- Clamps the two halves of a small gearbox together where its case surrounds the axle.
- Each half ends in half a collar of glass-filled nylon. Measured inward from the collar's end: a taper that grows from 25.5 mm across, a ridge 26.9 mm across at 1.6 to 2 mm, then a seat 26.1 mm across and 11.4 mm long.
- The ring goes on along the axle, over the ridge, and must stay there without tools or glue.
- The gear teeth push the halves apart with up to 80 N; take it that one ring bears it all.
- Grease inside, rain and fertiliser outside. It must not slacken when wet.
- Two per gearbox, 40,000 a year.

The ring must stretch over a ridge once, then stay tight for years in the wet. Acetal does both: it is springy, and it hardly swells, where nylon would grow and go slack.

The bore is 26 mm, so the seat keeps it stretched by about 0.3%. Passing the 26.9 mm ridge takes 3.4% for a moment. A tapered mouth, 27.2 mm wide, starts it over the ridge.

The ring is 11 mm long and drops behind the ridge with 0.4 mm to spare. Its wall is 2 mm: the 80 N splits between two sections of 2 x 11 mm, which is under 2 MPa, and a thicker wall would only make the snap harder. It is injection moulded, with the outside tapering by 0.2 mm on the radius to release it.

The model, in CadQuery:

```python
"""Collar ring. Acetal, which doesn't swell and go slack in the wet.

z = 0 is the mouth, which goes on first and ends up 13 mm in from the collar's end; z runs outward, to the ridge.
"""

import cadquery as cq

COLLAR_D = 26
RING_L = 11
RING_WALL = 2


def turned(profile):
    """A body of revolution about z from (radius, z) corners."""
    return cq.Workplane("XZ").polyline(profile).close().revolve(360, (0, 0, 0), (0, 1, 0))


bore, outside = COLLAR_D / 2, COLLAR_D / 2 + RING_WALL

result = turned([(bore + 0.6, 0), (outside, 0), (outside - 0.2, RING_L), (bore, RING_L), (bore, 3), (bore + 0.1, 1.2)])
```
